This flat frame joins the motors, circuit boards, canopy and battery cradle of a palm-sized racing quadcopter. From its centre (x left, y aft), the motor axes are at (±26.5, ±26.5) mm. Each motor has four screw positions on a 9 mm circle, at 45 degrees to x. The two on the aircraft's diagonal take 2.5 mm shoulder screws, and the other two stay free for M2. A shaft end with a 3 mm clip turns just above the plate on each motor axis, and may dip when the soft mount gives. The boards need four M2 screws on a 20 mm square, the cradle two M2 at (±19, 0), and the canopy three 2 mm screws at (0, -20.2) and (±5, 19.9). The canopy's tail pocket is 15 mm wide and ends at y = 22.4. A crash puts 20 N downward on one motor axis. Keep it under 12 g. We need 3,000 a year and can't cut fibre composites.

The 20 N at a motor axis decides the section. A diagonal strut 3.8 mm wide and 1.5 mm thick, loaded 16.5 mm from its root, sees 330 / 1.43 = 230 MPa. 7075-T6 yields near 500 MPa, so it holds even without help from the side rails.

The rails join front and rear pads and swell into bosses for the cradle's screws. Each motor gets a 16 mm round pad with a 4.6 mm centre hole, so a dipping clip touches nothing. The shoulder screws get 2.6 mm holes and all others 2.2 mm.

The rear tongue is 14.6 mm wide, for the canopy's pocket. The front one is 16.6 mm, so the tail can't go on the wrong end.

The plate is milled from flat sheet in one setting, then deburred and anodised. Corners are rounded to at least 1 mm, which a 2 mm cutter can follow. About 2,200 mm² of 1.5 mm sheet weighs 9 g.

The part in FreeCAD (millimetres):

```python
"""Main plate."""

import math
import FreeCAD as App
import Part
from FreeCAD import Vector

DIAGONAL = 75
ARM = round(DIAGONAL / math.sqrt(8), 1)         # each rotor axis from the two centre planes
M2_CLEAR = 2.2
STACK = 20                                      # standard 20 x 20 board pattern
MOTOR_PCD = 9                                   # standard foot of 11xx motors
CRADLE_SCREW_X = 19
SIDES = (1, -1)
PLATE_T, PAD_D, PAD_HOLE_D, PLATE_R = 1.5, 16, 4.6, 1
RAIL_OUT, RAIL_IN, RAIL_KNEE, RAIL_WAIST = 30.8, 27.2, 12, 25.3
RAIL_BOSS_R = 3.2
STRUT_OUT, STRUT_IN = 3.5, 1.9                  # the strut's edges, along y from the diagonal
BODY_X, BODY_Y = 13.2, 16.6
NOSE_TONGUE_X, TAIL_TONGUE_X, TONGUE_Y = 8.3, 7.3, 22.2  # the canopy's tail fits over the narrower tongue only
CANOPY_SCREWS = [(0, -20.2), (5, 19.9), (-5, 19.9)]  # from below
SHOULDER_CLEAR = 2.6


def level(x, y):
    """A point on the plate's underside."""
    return Vector(x, y, -PLATE_T)


def slab(edges):
    """The plate's thickness over a closed outline."""
    return Part.Face(Part.Wire(edges)).extrude(Vector(0, 0, PLATE_T))


def upright_edges(shape):
    return [e for e in shape.Edges if abs(e.CenterOfMass.z + PLATE_T / 2) < 1e-3]


def near(e, places):
    """Whether an upright edge stands at one of the places, in any quadrant."""
    c = e.CenterOfMass
    return any(math.hypot(abs(c.x) - x, abs(c.y) - y) < 0.5 for x, y in places)


def motor_holes(used):
    """Each motor is screwed on through the two holes that lie on the aircraft's diagonal; the other two stay open."""
    foot = MOTOR_PCD / math.sqrt(8)
    return [(sx * (ARM + k * foot), sy * (ARM + (k if used else -k) * foot)) for sx, sy in ((1, -1), (-1, -1), (-1, 1), (1, 1)) for k in SIDES]


def drills(places, diameter):
    return [Part.makeCylinder(diameter / 2, PLATE_T + 2, Vector(x, y, -PLATE_T - 1)) for x, y in places]


rail_boss = CRADLE_SCREW_X + RAIL_BOSS_R
quadrants = [(sx, sy) for sx in SIDES for sy in SIDES]

body = Part.makeBox(2 * BODY_X, 2 * BODY_Y, PLATE_T, level(-BODY_X, -BODY_Y))
limbs = [
    Part.makeBox(2 * NOSE_TONGUE_X, TONGUE_Y, PLATE_T, level(-NOSE_TONGUE_X, -TONGUE_Y)),
    Part.makeBox(2 * TAIL_TONGUE_X, TONGUE_Y, PLATE_T, level(-TAIL_TONGUE_X, 0)),
]

strut = [(0, STRUT_OUT), (STRUT_IN, 0), (ARM, ARM - STRUT_IN), (ARM - STRUT_OUT, ARM)]
for sx, sy in quadrants:
    points = [level(sx * x, sy * y) for x, y in strut]
    limbs.append(slab(Part.makePolygon(points + points[:1]).Edges))

rail = [(RAIL_WAIST, 0), (RAIL_OUT, RAIL_KNEE), (RAIL_OUT, ARM), (RAIL_IN, ARM), (RAIL_IN, RAIL_KNEE + 1),
        (rail_boss, RAIL_BOSS_R), (CRADLE_SCREW_X, RAIL_BOSS_R)]
for sx in SIDES:
    points = [level(sx * x, -y) for x, y in rail[:0:-1]] + [level(sx * x, y) for x, y in rail]
    boss = Part.Arc(points[-1], level(sx * (CRADLE_SCREW_X - RAIL_BOSS_R), 0), points[0]).toShape()
    limbs.append(slab(Part.makePolygon(points).Edges + [boss]))

for sx, sy in quadrants:
    pad = Part.makeCylinder(PAD_D / 2, PLATE_T, level(sx * ARM, sy * ARM))
    # the cylinder's seam goes inside the strut
    pad.rotate(level(sx * ARM, sy * ARM), Vector(0, 0, 1), math.degrees(math.atan2(-sy, -sx)))
    limbs.append(pad)

plate = body.multiFuse(limbs).removeSplitter()

wide = [(RAIL_WAIST, 0), (RAIL_OUT, RAIL_KNEE), (BODY_X, BODY_Y)]
plate = plate.makeFillet(3.5 * PLATE_R, [e for e in upright_edges(plate) if near(e, wide)])

# where the struts and rails meet the pads
plate = plate.makeFillet(2 * PLATE_R, [e for e in upright_edges(plate)
                                     if abs(e.CenterOfMass.x) > BODY_X + 4 and abs(e.CenterOfMass.y) > BODY_Y])

small = [(NOSE_TONGUE_X, TONGUE_Y), (NOSE_TONGUE_X, BODY_Y), (TAIL_TONGUE_X, TONGUE_Y), (TAIL_TONGUE_X, BODY_Y),
         (BODY_X, BODY_X - STRUT_IN), (RAIL_IN, RAIL_KNEE + 1), (rail_boss, RAIL_BOSS_R)]
plate = plate.makeFillet(PLATE_R, [e for e in upright_edges(plate) if near(e, small)])

holes = drills([(sx * ARM, sy * ARM) for sx, sy in quadrants], PAD_HOLE_D)
holes += drills(motor_holes(True), SHOULDER_CLEAR)
holes += drills(motor_holes(False) + CANOPY_SCREWS, M2_CLEAR)
holes += drills([(sx * STACK / 2, sy * STACK / 2) for sx, sy in quadrants], M2_CLEAR)
holes += drills([(sx * CRADLE_SCREW_X, 0) for sx in SIDES], M2_CLEAR)

result = plate.cut(holes)
Part.show(result)
```
